The loader's vertical ram has to slow down near both ends of its stroke. An M12 inductive switch with 4 mm range is fixed on the carriage and looks squarely at the ram's side, its face 10 mm away. I need the target that it sees. The switch must answer from 120 mm before the ram meets its buffer, and keep answering while the buffer squeezes by up to 25 mm. The ram passes at up to 0.9 m/s.

The target sits over an 8 mm T-slot that runs along the ram, straight under the switch's axis. The slot nut has two M8 threads, 50 mm apart. Wood dust is everywhere. One target for each end makes 120 a year.

The switch needs steel within 4 mm, over at least 120 + 25 = 145 mm of travel. A piece of bright S235 flat, 25 × 8 mm and sawn to 150 mm, does that. Its 8 mm thickness leaves a 2 mm gap to the switch, half its range. At 25 mm it is twice as wide as the 12 mm switch, so a small sideways error doesn't matter.

Two M8 clearance holes, 25 mm to each side of the middle, match the slot nut. They are countersunk to 18 mm, because a head that stood up would strike the switch across a 2 mm gap. The piece is the same either way round, so one part serves both ends, and it slides along the slot until the 120 mm is right.

CAD program (CadQuery, mm):

```python
"""Z cam."""

import cadquery as cq

DOG = (75, 25, 8)
NUT_PITCH = 50
Z_CAM_L = 150
CLEARANCE = {4: 4.5, 5: 5.5, 6: 6.6, 8: 9, 10: 11, 12: 13.5, 16: 17.5}

length = Z_CAM_L

dog = (
    cq.Workplane("XY")
    .box(length, *DOG[1:], centered=(True, True, False))
    .faces(">Z")
    .workplane()
    .pushPoints([(side * NUT_PITCH / 2, 0) for side in (-1, 1)])
    .cskHole(CLEARANCE[8], 18, 90)
)

result = dog
```
